Left palm of a table-top prosthetic hand, at most 90 mm wide, five a year. Datum: centre of the wrist face; x to the little finger, y to the back, z up, in mm.

Wrist: M3 screws enter 5 at (±12, ±12), 3 mm dowels 5 at (±23.5, 0). Five air tubes need a 38 x 13 slot.

Finger roots: index (-21, -5, 143), middle (-0.5, -5, 142.5), ring (18.5, -4, 138), little (35.5, -2, 124). They lean forward 32, 31, 16 and -4 degrees, splay -12, -5, 18 and 45, and twist 9, 1, 0 and 12. Each has a collar, 16.8 x 14.6, down to 5 below its root, a soft D shank, 13.6 x 11.1, from 5 to 11 below it, then a 6 mm nipple with a circlip at 14.

The thumb holder is glued on at (-26, -31, 78), facing forward, 22 degrees up and 14 toward the little finger. It brings 2.3 N at 85. The holder is six-sided, 29 over its corners, and its glued face has a recess 19 across and 2 deep, with a flat 8 from the middle. Through it the thumb's 6 mm nipple comes 8 into the palm, with a circlip in the recess.

A back cover meets y = 3, with M3 screws at (x, z) (-6.5, 109), (28, 85), (-23, 43), (23, 43). Round each screw the cover has a pilot, 6.4 across, that enters 1.5, and the screw enters 5 more.

Four sockets at four angles inside a hand-shaped shell would need costly tooling, so at five a year this is a PLA print. It stands on its wrist face. The back is open from 30 mm above the wrist, and through it the supports come out and the circlip pliers go in.

The skin is about 3 mm thick. Each finger socket is a D with 0.1 mm play a side, so the finger can't turn. A 3 mm floor lies between shank and circlip, and behind it a 12.5 mm bore gives the clip room.

The wrist floor is 8 mm thick, enough for 5 mm inserts, with the tube slot between them. The dowel holes have 0.25 mm play a side.

The thumb stands on a six-sided plinth with a low round spigot. A flat on the spigot sets the holder's angle while the glue cures. The cover's bosses are tied to the shell, and three have webs to the side walls. Shallow grooves on the front follow the creases of a hand.

The model, in build123d:

```python
"""Palm. The wrist face lies at z = 195 here, so every height is 195 more than in the brief."""

import math
from functools import cache
from build123d import *

UP = (Align.CENTER, Align.CENTER, Align.MIN)
DOWN = (Align.CENTER, Align.CENTER, Align.MAX)
PLAY = 0.2  # a side, between printed pieces
INSERT_D = 4
INSERT_HOLE_DEPTH = 7
BOSS_D = 9.5
DOWEL_D, DOWEL_LENGTH, DOWEL_PLAY = 3, 10, 0.25
FINGER_WALL = 2
CHAMBER_R, CHAMBER_DEPTH = 6, 9.5  # the finger's air chamber: a half round with short straight sides
FINGER_R = CHAMBER_R + FINGER_WALL
FLOOR_Y = -CHAMBER_DEPTH / 2
ROUND_Y = CHAMBER_DEPTH / 2 - CHAMBER_R  # centre of the round back
FLAT_Y = FLOOR_Y - FINGER_WALL
COLLAR_CORNER = 2.5
COLLAR_R, COLLAR_FLAT, COLLAR_H = FINGER_R + 0.4, FLAT_Y - 0.7, 5
SHANK_R, SHANK_FLAT, SHANK_H = CHAMBER_R + 0.8, FLOOR_Y - 0.8, 6
SOCKET_FLOOR = 3
SOCKET_WALL = 1.8
CLIP_SEAT = -(COLLAR_H + SHANK_H + SOCKET_FLOOR)
CLIP_ROOM = 12.5
NIPPLE_D = 6
THUMB_MOUNT = Location((-22, -45.5, 279), (67, 13, 96))
THUMB_TWIST = Rot(0, 0, 85)  # of the socket in its boss: the thumb's flat face looks at index and middle finger
DIGITS = {
    "index": Location((-21, -5, 338), (32, -12, 9)),
    "middle": Location((-0.5, -5, 337.5), (31, -5, 1)),
    "ring": Location((18.5, -4, 333), (16, 18, 0)),
    "little": Location((35.5, -2, 319), (-4, 45, 12)),
    "thumb": THUMB_MOUNT * THUMB_TWIST,
}
FINGERS = [root for name, root in DIGITS.items() if name != "thumb"]
PILOT_D, PILOT_H, PILOT_FLOAT = 6.4, 1.5, 0.5  # a cover's first pilot fits, and the others float
RING_TOP = 195
WRIST_SLOT = (38, 13)  # the way for the five tubes
WRIST_SCREWS = [(x, y) for x in (-12, 12) for y in (-12, 12)]
WRIST_DOWELS = [(-23.5, 0), (23.5, 0)]
WRIST_FLOOR = 8
STUB = [(RING_TOP, -31.2, 31.2, 23.2, -23.2, -23.2, -23.2, 2), (203, -29.8, 29.8, 22.2, -22.2, -22.2, -22.2, 2), (211, -28.5, 28.5, 21.5, -21.5, -21.5, -21.5, 2),
        (221, -28.5, 28.5, 21, -21, -21, -21, 2.1), (233, -28, 28, 18.5, -20, -17.5, -19, 2.1)]
HAND = [
    (223, -31, 23, 17, -29, -12, -14, 3.2),
    (229, -31, 31, 20.5, -30, -19, -20, 3.2),
    (237, -32, 37, 21, -30, -19.5, -23, 3.2),
    (247, -33.5, 40.5, 21, -30, -18, -24, 3.2),
    (257, -36, 41, 20.5, -30.5, -17, -23, 3.2),
    (267, -39, 40.5, 20, -31, -16, -21, 3.2),
    (278, -40, 40, 19.5, -30, -15.5, -19, 3.2),
    (289, -38, 39.5, 19, -25, -15, -17.5, 3.3),
    (300, -33, 39.5, 18.7, -19, -15, -16.5, 3.5),
    (311, -30.5, 38.5, 18.2, -16, -16, -16, 3.7),
    (320, -29.5, 31, 17, -15, -15.5, -14.5, 3.7),
    (327, -29, 20, 15, -13.5, -13.5, -12.5, 3.7),
    (330.5, -28.5, 9, 12.5, -11, -11, -10, 3.7),
]
ROOM = [
    (RING_TOP + WRIST_FLOOR, -23.5, 23.5, 16.8, -16.8, -16.8, -16.8, 2),
    (208, -25, 25, 18, -18, -18, -18, 2),
    (215, -25.4, 25.4, 18.2, -18.2, -18.2, -18.2, 2),
    (223, -25.5, 25.5, 17.5, -18, -17, -17, 2.1),
    (233, -27.5, 29.5, 17, -23, -15.5, -17, 2.7),
    (245, -30, 36.5, 18, -26, -15, -21, 3.2),
    (257, -33, 38, 17.5, -26.5, -13.5, -20, 3.2),
    (268, -36, 37.5, 17, -27, -12.5, -18, 3.2),
    (279, -37, 37, 16.5, -25.5, -12, -16, 3.2),
    (289, -34.5, 36.5, 16, -21.5, -12, -14.5, 3.3),
    (299, -30, 35.5, 15.8, -16, -12, -13.5, 3.5),
    (308, -27.8, 29, 15.5, -13.5, -12.5, -13, 3.7),
    (317, -26.8, 17, 14.5, -12, -12.5, -12, 3.7),
]
THENAR_AT, HOLLOW_AT, HEEL_AT = 0.1, 0.5, 0.85  # shares of the width
OUTLINE_POINTS = 28
CREASES = [  # folds of the skin, each an arc through three points
    [(-17, -19.5, 222.5), (-7, -21.3, 214.7), (5, -23.3, 205.5)],  # slanting across the wrist
    [(-9, -21.8, 224.5), (-6, -21.6, 220), (-2, -22.8, 215.5)],  # beside it
    [(7.5, -22, 223.5), (13.5, -19.3, 226), (21, -19, 228)],  # under the heel
    [(16, -22.8, 233.5), (19.7, -22.6, 238.5), (22.5, -24, 244)],  # up the heel
    [(-31, -8.5, 316.5), (-28.5, -11.6, 311), (-27, -15, 306.5)],  # below the index finger
    [(-30.5, -1.5, 324), (-31.8, -3.5, 309.5), (-38.2, -1, 292.5)],  # down the edge, beside the cover's seam
    [(-32.3, -21.4, 250), (-27.2, -23.9, 238.5), (-25.1, -26.8, 227)],  # along the thenar bulge
]
CREASE_R = 1.8
COVER_Y, COVER_Z = 3, 225
COVER_SCREWS = [(-6.5, 304), (28, 280), (-23, 238), (23, 238)]
THUMB_BOSS_R, THUMB_BOSS_TURN = 14.5, 8  # over its six corners
THUMB_SEAT = -16  # the boss is bonded on a plinth of the palm
THUMB_PLINTH = [(THUMB_SEAT, THUMB_BOSS_R), (-21, THUMB_BOSS_R), (-31, 9.5)]
THUMB_SPIGOT_R, THUMB_SPIGOT_FLAT = 9.5, 8  # its flat clocks the boss
THUMB_BORE_H = 13


def half_round(radius, flat, corner):
    """The D section of a digit: round at the back, flat toward the grasp."""
    with BuildSketch() as section:
        with Locations((0, ROUND_Y)):
            Circle(radius)
            Rectangle(2 * radius, radius, align=(Align.CENTER, Align.MAX))
        with Locations((0, flat)):
            Rectangle(3 * radius, 2 * radius, align=(Align.CENTER, Align.MAX), mode=Mode.SUBTRACT)
        fillet(section.vertices().group_by(Axis.Y)[0], corner)
    return section.sketch


def shank_section(grow=0):
    return half_round(SHANK_R + grow, SHANK_FLAT - grow, 1)


def digit_socket(reach):
    """What a digit takes out of its holder: room for the collar, the D socket, the nipple's hole and room for the circlip."""
    with BuildPart() as socket:
        extrude(Pos(0, 0, -COLLAR_H) * half_round(COLLAR_R + PLAY, COLLAR_FLAT - PLAY, COLLAR_CORNER), amount=3 * COLLAR_H, dir=(0, 0, 1))
        extrude(Pos(0, 0, -COLLAR_H) * shank_section(PLAY / 2), amount=SHANK_H, dir=(0, 0, -1))
        Cylinder(NIPPLE_D / 2 + PLAY, -CLIP_SEAT, align=DOWN)
        with Locations((0, 0, -COLLAR_H - SHANK_H)):
            Cone(NIPPLE_D / 2 + PLAY, NIPPLE_D / 2 + PLAY + 0.6, 0.6, align=DOWN)  # lead-in
        with Locations((0, 0, CLIP_SEAT)):
            Cylinder(CLIP_ROOM / 2, reach, align=DOWN)
    return socket.part


def outline(z, left, right, back, thenar, hollow, heel, full):
    """A level section of the hand: a full oval whose front rises at the thenar bulge and the heel and sinks between them."""

    def ease(a, b, share):
        share = min(max(share, 0), 1)
        return a + (b - a) * share * share * (3 - 2 * share)

    points = []
    for k in range(OUTLINE_POINTS):
        turn = 2 * math.pi * (k / OUTLINE_POINTS + 0.25)
        reach = (abs(math.cos(turn)) ** full + abs(math.sin(turn)) ** full) ** (-1 / full)
        across, deep = (1 + reach * math.cos(turn)) / 2, reach * math.sin(turn)
        front = ease(ease(thenar, hollow, (across - THENAR_AT) / (HOLLOW_AT - THENAR_AT)), heel, (across - HOLLOW_AT) / (HEEL_AT - HOLLOW_AT))
        points.append((left + (right - left) * across, abs(deep) * (back if deep > 0 else front), z))
    return Face(Wire([Edge.make_spline(points, periodic=True, parameters=list(range(OUTLINE_POINTS + 1)))]))


def lofted(rows):
    with BuildPart() as body:
        loft([outline(*row) for row in rows])
    return body.part


@cache
def hand_shell():
    """Palm, wrist stub, thumb plinth and back of the hand as one hollow skin."""
    with BuildPart() as shell:
        add(lofted(HAND))
        add(lofted(STUB))
        add(THUMB_MOUNT * six_sided(THUMB_PLINTH))
        add(lofted(ROOM), mode=Mode.SUBTRACT)
    return shell.part


def from_back(x, y, z):
    """A place on a screw's axis, with its z toward the back of the arm."""
    return Location((x, y, z), (-90, 0, 0))


def socket_pad(grow=0):
    with BuildPart() as pad:
        extrude(Pos(0, 0, -COLLAR_H) * half_round(SHANK_R + SOCKET_WALL + grow, SHANK_FLAT - SOCKET_WALL - grow, 2.5), amount=SHANK_H + SOCKET_FLOOR + grow, dir=(0, 0, -1))
    return pad.part


def six_sided(rows):
    with BuildPart() as body:
        for z, radius in rows:
            with BuildSketch(Plane.XY.offset(z)):
                RegularPolygon(radius, 6, rotation=THUMB_BOSS_TURN)
        loft(ruled=True)
    return body.part


def thumb_spigot(less=0):
    with BuildPart() as spigot:
        with BuildSketch(Plane.XY.offset(THUMB_SEAT)):
            Circle(THUMB_SPIGOT_R - less)
            with Locations((0, less - THUMB_SPIGOT_FLAT)):
                Rectangle(2 * THUMB_SPIGOT_R, THUMB_SPIGOT_R, align=(Align.CENTER, Align.MAX), mode=Mode.SUBTRACT)
        extrude(amount=CLIP_SEAT - THUMB_SEAT - 2 * less)
    return spigot.part


@cache
def hand_core():
    """The room inside the hand, grown half a wall into the skin."""
    return lofted([(z, left - 1.2, right + 1.2, back + 1.2, thenar - 1.2, hollow - 1.2, heel - 1.2, full) for z, left, right, back, thenar, hollow, heel, full in ROOM])


def pilot_holes(faces):
    """In each boss's face: the recess for the other half's pilot, and under it the insert's hole."""
    with BuildPart() as holes:
        for k, face in enumerate(faces):
            with Locations(face):
                Cylinder(PILOT_D / 2 + (PILOT_FLOAT if k else PLAY), PILOT_H, align=DOWN)
                Cylinder(INSERT_D / 2, PILOT_H + INSERT_HOLE_DEPTH, align=DOWN)
    return holes.part


with BuildPart() as inside:  # bosses, trimmed to the skin
    with Locations(*[from_back(x, COVER_Y, z) for x, z in COVER_SCREWS]):
        Cylinder(BOSS_D / 2, 40, align=DOWN)
    with Locations(*[from_back(x + math.copysign(BOSS_D, x), COVER_Y, z) for x, z in COVER_SCREWS[1:]]):  # webs to the side walls
        Box(2 * BOSS_D, BOSS_D, 40, align=DOWN)
    add(hand_core(), mode=Mode.INTERSECT)
with BuildPart() as palm:
    add(hand_shell())
    with Locations((0, COVER_Y, COVER_Z)):  # opening for the back cover
        Box(100, 40, 120, align=(Align.CENTER, Align.MIN, Align.MIN), mode=Mode.SUBTRACT)
    add(inside.part)
    with Locations(*FINGERS):
        add(socket_pad())
        add(digit_socket(10), mode=Mode.SUBTRACT)
        with Locations((0, 0, CLIP_SEAT)):  # way for the circlip pliers, from the open back
            Box(CLIP_ROOM - 4, CLIP_ROOM, 10, align=(Align.CENTER, Align.MIN, Align.MAX), mode=Mode.SUBTRACT)
    with Locations(DIGITS["little"] * Pos(0, 0, -COLLAR_H)):  # a flat for its collar, which lies across the cover's seam
        with Locations((-SHANK_R, 0)):
            Box(3 * SHANK_R, 4 * COLLAR_R, 3 * COLLAR_H, align=(Align.MIN, Align.CENTER, Align.MIN), mode=Mode.SUBTRACT)
    with Locations(THUMB_MOUNT):
        add(thumb_spigot(less=PLAY))
        with Locations((0, 0, CLIP_SEAT)):
            Cylinder(CLIP_ROOM / 2, THUMB_BORE_H, align=DOWN, mode=Mode.SUBTRACT)
            with Locations((0, 0, -THUMB_BORE_H)):
                Cone(CLIP_ROOM / 4, CLIP_ROOM / 2, 8, align=DOWN, mode=Mode.SUBTRACT)
        with Locations(Location((0, -2, THUMB_SEAT - 1), (-20, 0, 0))):  # way for the circlip pliers, slanting past the side wall
            Cylinder(CLIP_ROOM / 3, THUMB_BORE_H + 4, align=DOWN, mode=Mode.SUBTRACT)
    for crease in CREASES:
        with BuildLine() as fold:
            ThreePointArc(*crease)
        with BuildSketch(Plane(fold.line @ 0, z_dir=fold.line % 0)):
            Circle(CREASE_R)
        sweep(path=fold.line, mode=Mode.SUBTRACT)
    add(pilot_holes([from_back(x, COVER_Y, z) for x, z in COVER_SCREWS]), mode=Mode.SUBTRACT)
    with BuildSketch(Plane.XY.offset(RING_TOP)):
        SlotOverall(*WRIST_SLOT)
    extrude(amount=WRIST_FLOOR + 1, mode=Mode.SUBTRACT)
    with Locations(*[(x, y, RING_TOP) for x, y in WRIST_SCREWS]):
        Cylinder(INSERT_D / 2, WRIST_FLOOR + 1, align=UP, mode=Mode.SUBTRACT)
    with Locations(*[(x, y, RING_TOP) for x, y in WRIST_DOWELS]):
        Cylinder(DOWEL_D / 2 + DOWEL_PLAY, DOWEL_LENGTH / 2 + 0.5, align=UP, mode=Mode.SUBTRACT)
        Cone(DOWEL_D / 2 + DOWEL_PLAY + 0.5, DOWEL_D / 2 + DOWEL_PLAY, 0.5, align=UP, mode=Mode.SUBTRACT)

result = palm.part
```
